This is one flank of a see-through car body at one third scale, two a year. Coordinates are x from the nose, z from the floor, in mm.

- Silhouette: bonnet, windscreen, roof and rear window meet the flank's edge at (0, 299), (327, 383), (558, 600), (1280, 600) and (1490, 378).
- Behind it: an aluminium rail at z 55 to 85 and 30 mm posts centred at x 15, 210, 860 and 1390, all slotted for M5.
- Blocks behind the neighbouring panels offer M5 threads at (343, 366), (375, 405), (546, 566), (575, 583), (1262, 583), (1292, 563), (1453, 392) and (1473, 260).
- Two sensor housings, 40 x 40 mm: 2.9 mm screws at x 618 and 1200, each ±11, z 588.
- Air jets with M8 necks at (590, 563) and (1228, 563).
- Tubes and leads are tied to its inside, on routes that change.
- It must look like a car, allow hands in, come off again, and bear 15 to 30 °C.

A flat, transparent outline with many holes suits laser-cut acrylic: the cut edge comes out clear, and two a year need no tool. The sheet is 6 mm thick.

Acrylic grows more than the aluminium behind it, by about 0.047 mm per metre and degree. The M5 holes are therefore 6.5 mm. Their 0.75 mm of play each way covers 22 degrees at the end screws, 0.73 m from the middle.

Two window openings give the car's look and let hands in. The 100 mm strip between them covers the post at x 860 and holds its upper two screws. Wheel arches of 130 mm radius centre on x 415 and 1137; the rail screws at 610, 945 and 1290 stand clear of them. Elsewhere the panel reaches down to z 52 and covers the rail's whole height.

Rows of 5 mm holes take push-in ties, so a changed tube route needs no drilling. Window corners have 4 mm radii, because a sharp corner would start cracks.

The model, in FreeCAD:

```python
"""Far side, drawn flat: x from the nose, y up from the floor (the brief's z), and z inward from the outer face."""

import FreeCAD as App
import Part
from FreeCAD import Vector

PROFILE = 30
FRAME_L = 1490
FLOOR_GAP = 55
HALF = PROFILE / 2
RAIL_Z = FLOOR_GAP + HALF
FRONT_POST_X, BONNET_POST_X, MIDDLE_POST_X, REAR_POST_X = HALF, 210, 860, 1390
ROOF_Z = 600
SHEET = 6
SKIRT_Z = 52
NOSE, COWL, BROW, ROOF_END, TAIL = (0, 299), (327, 383), (558, ROOF_Z), (1280, ROOF_Z), (FRAME_L, 378)
ARCH_X, ARCH_R = (415, 1137), 130
FRONT_WINDOW = [(415, 275), (815, 275), (815, 513), (590, 513), (415, 365)]
REAR_WINDOW = [(915, 275), (1325, 275), (1325, 440), (1255, 513), (915, 513)]
TIE_D = 5
TIE_ROWS = [((48, 128), (0, 25), 6), ((322, 300), (0, 25), 3), ((376, 275), (0, 25), 4), *[((x, 94), (0, 20), 9) for x in (610, 716, 822)],
            *[((x, 193), (0, 25), 3) for x in (1236, 1291)], ((1349, 143), (0, 25), 13), ((1462, 120), (0, 25), 10),
            ((404, 398), (22, 20), 8), ((1289, 538), (22, -21), 6), *[((x, 544), (0, 20), 2) for x in (708, 814, 922, 1030, 1140)]]  # first hole, step, count
SIDE_SCREWS = [(FRONT_POST_X, 130), (FRONT_POST_X, 240), (BONNET_POST_X, 240), (MIDDLE_POST_X, 130), (MIDDLE_POST_X, 280), (MIDDLE_POST_X, 475),
               (REAR_POST_X, 190), (REAR_POST_X, 370), (40, RAIL_Z), (610, RAIL_Z), (945, RAIL_Z), (1290, RAIL_Z), (1470, RAIL_Z)]
PANEL_HOLE = 6.5  # oversize for M5, so that the sheet can move
RIB_X = 326
RIB_SCREW_Z = -20
PANEL_BLOCK_HOLE = 17
SCREEN_BLOCK_S, ROOF_BLOCK_X, BACKLIGHT_BLOCK_S, TAIL_BLOCK_Z = (50, 285), (575, 1262), (35, 270), 260
CUBE_X = (618, 1200)
CUBE_Z = 598
CUBE_SCREW = (11, -10)
JET_AT = [(590, 563), (1228, 563)]
JET_THREAD = (8, 1)
SMALL, MEDIUM, LARGE = 6, 9, 11
TIES = {"far post low": (895, 220, 90, LARGE), "far post high": (895, 430, 90, LARGE), "far wing": (255, 240, 95, SMALL),
        "far jets": (708, 544, 0, MEDIUM), "far jet tube": (1030, 544, 0, SMALL)}
X, Y, Z = Vector(1, 0, 0), Vector(0, 1, 0), Vector(0, 0, 1)
SIDES = (-1, 1)


def prism(points):
    corners = [Vector(x, y, 0) for x, y in points]
    return Part.Face(Part.makePolygon(corners + corners[:1])).extrude(Z * SHEET)


def holes(points, d):
    return [Part.makeCylinder(d / 2, SHEET, Vector(x, y, 0)) for x, y in points]


def slope(low, high):
    """The place of a sheet that lies on the sides' edges, with x from one corner to the next."""
    along = Vector(high[0] - low[0], high[1] - low[1], 0)
    return App.Placement(Vector(low[0], low[1], 0), App.Rotation(X, along))


# each place is drawn in the side's plane, with y out of the panel
AT_BONNET, AT_SCREEN, AT_BACKLIGHT = slope(NOSE, COWL), slope(COWL, BROW), slope(ROOF_END, TAIL)
AT_ROOF, AT_TAIL = App.Placement(Y * ROOF_Z, App.Rotation()), App.Placement(X * FRAME_L, App.Rotation(Z, -90))
AT_RIB = AT_BONNET * App.Placement(X * (RIB_X + SHEET), App.Rotation(Z, 90))
PANEL_BLOCKS = {"windscreen": (AT_SCREEN, SCREEN_BLOCK_S), "roof": (AT_ROOF, ROOF_BLOCK_X), "rear window": (AT_BACKLIGHT, BACKLIGHT_BLOCK_S),
                "tail": (AT_TAIL, [-TAIL_BLOCK_Z]), "rib": (AT_RIB, [RIB_SCREW_Z])}  # the panel's inner face, and places along its x
SIDE_BLOCK_SCREWS = [(at.x, at.y) for at in (face.multVec(Vector(x, -PANEL_BLOCK_HOLE, 0)) for face, along in PANEL_BLOCKS.values() for x in along)]

rows = {(x + k * dx, z + k * dz) for (x, z), (dx, dz), count in TIE_ROWS for k in range(count)}
side = prism([(0, SKIRT_Z), (FRAME_L, SKIRT_Z), TAIL, ROOF_END, BROW, COWL, NOSE])
cuts = holes([(x, SKIRT_Z) for x in ARCH_X], 2 * ARCH_R)
for window in (FRONT_WINDOW, REAR_WINDOW):
    opening = prism(window)
    cuts.append(opening.makeFillet(4, [e for e in opening.Edges if e.BoundBox.ZLength > SHEET / 2]))
cuts += holes(sorted(rows | {tie[:2] for tie in TIES.values()}), TIE_D)
cuts += holes(SIDE_SCREWS + SIDE_BLOCK_SCREWS, PANEL_HOLE)
cuts += holes([(x + s * CUBE_SCREW[0], CUBE_Z + CUBE_SCREW[1]) for x in CUBE_X for s in SIDES], 4.5)
cuts += holes(JET_AT, JET_THREAD[0] + 0.4)

result = side.cut(cuts)
Part.show(result)
```
